Two beams cross under a swivelling tray and hold the posts of the load rails. Design the beam.

Along its length, measured from the middle, a post stands on top at ±410 mm. Each post has a 40 × 80 mm foot, 80 across the beam. Two M8 screws per post, 20 mm either side of the beam's centreline, come up from below and clamp beam, post and rail together; their heads are 13 mm across. The beam hangs from a flat steel strap, 100 mm wide, with 9 mm holes at ±145 mm (20 mm to one side) and ±162 mm (20 mm to the other).

A post can bring down 1.8 kN. The ends must stay within the vehicle's 1,010 mm width. Customers add their own fittings to the beam. Indoors, visible, handled daily. 80 a year.

Customers want to add fittings, so I use a bought 40 × 80 mm slotted section in 6063-T6, laid flat and sawn to 976 mm. It matches the posts' feet, and its two upper slots lie 20 mm either side of the centreline, right under the strap's holes. Slot nuts take those bolts without any drilling.

Lying flat costs stiffness but keeps the beam only 40 mm deep. The post's load acts 257 mm outside the bolts' mean position. With about 13,000 mm³ of section modulus, bending is 1,800 × 257 / 13,000 = 36 MPa, low for this alloy.

For the post screws, four 9 mm holes go through at ±410 mm. From below each is counterbored 14 mm wide and 12.3 mm deep. That opens the slot's mouth, so the 13 mm head seats on the slot's floor instead of its thin lips.

CAD program (FreeCAD, mm):

```python
"""Cross profile. Its length runs along z from the middle, and its top faces +y."""

import FreeCAD as App
import Part
from FreeCAD import Vector

UP = Vector(0, 0, 1)
FAR = Vector(0, 1, 0)
SIDES = (-1, 1)
CLEARANCE = {3: 3.4, 4: 4.5, 5: 5.5, 6: 6.6, 8: 9, 10: 11, 12: 13.5}


def corners(along, across):
    return [(i * along / 2, j * across / 2) for i in SIDES for j in SIDES]


PROFILE, PROFILE_CORE, PROFILE_R, PROFILE_VOID = 40, 8.5, 3, (14, 31)
SLOT_MOUTH, SLOT_LIP, SLOT_W, SLOT_SIDE, SLOT_DEEP, SLOT_FLOOR = 8.2, 4.5, 20, 7.5, 12.3, 10.4  # slot 8
CROSS_L = 976
RAIL_SINK_D = 14  # the rail screws' heads lie on the floor of the lower slots
RAIL_Y = 410


def rectangle(length, width):
    return Part.makePlane(length, width, Vector(-length / 2, -width / 2, 0))


def profile_section():
    """40 x 80 with six slots 8 and two cores that pass an M8 screw; 80 along x."""
    half_slot = [(SLOT_MOUTH / 2, 0), (SLOT_MOUTH / 2, -SLOT_LIP), (SLOT_W / 2, -SLOT_LIP), (SLOT_W / 2, -SLOT_SIDE), (SLOT_FLOOR / 2, -SLOT_DEEP)]
    points = [Vector(x, y, 0) for x, y in half_slot[::-1] + [(-x, y) for x, y in half_slot]]
    slot = Part.Face(Part.makePolygon(points + points[:1]))

    voids = [rectangle(*PROFILE_VOID)]
    for x in SIDES:
        core = Part.makeCircle(PROFILE_CORE / 2, Vector(x * PROFILE / 2, 0, 0))
        voids.append(Part.Face(Part.Wire(core)))
    faces = [(x * PROFILE / 2, y * PROFILE / 2, 90 - 90 * y) for x in SIDES for y in SIDES] + [(x * PROFILE, 0, -90 * x) for x in SIDES]
    for x, y, angle in faces:
        voids.append(slot.rotated(Vector(0, 0, 0), UP, angle).translated(Vector(x, y, 0)))
    return rectangle(2 * PROFILE, PROFILE).cut(voids).Faces[0]


profile = profile_section().translated(UP * (-CROSS_L / 2)).extrude(UP * CROSS_L)

# the four outer corners
outer = [
    e for e in profile.Edges
    if abs(abs(e.CenterOfMass.x) - PROFILE) < 1e-3 and abs(abs(e.CenterOfMass.y) - PROFILE / 2) < 1e-3
]
profile = profile.makeFillet(PROFILE_R, outer)

holes = []
for x, z in corners(PROFILE, 2 * RAIL_Y):
    base = Vector(x, -PROFILE / 2, z)
    for radius, depth in ((CLEARANCE[8] / 2, PROFILE), (RAIL_SINK_D / 2, SLOT_DEEP)):
        # the quarter turn puts the cylinder's seam in the open slot, clear of the lips
        holes.append(Part.makeCylinder(radius, depth, base, FAR).rotated(base, FAR, 90))

result = profile.cut(holes).removeSplitter()
Part.show(result)
```
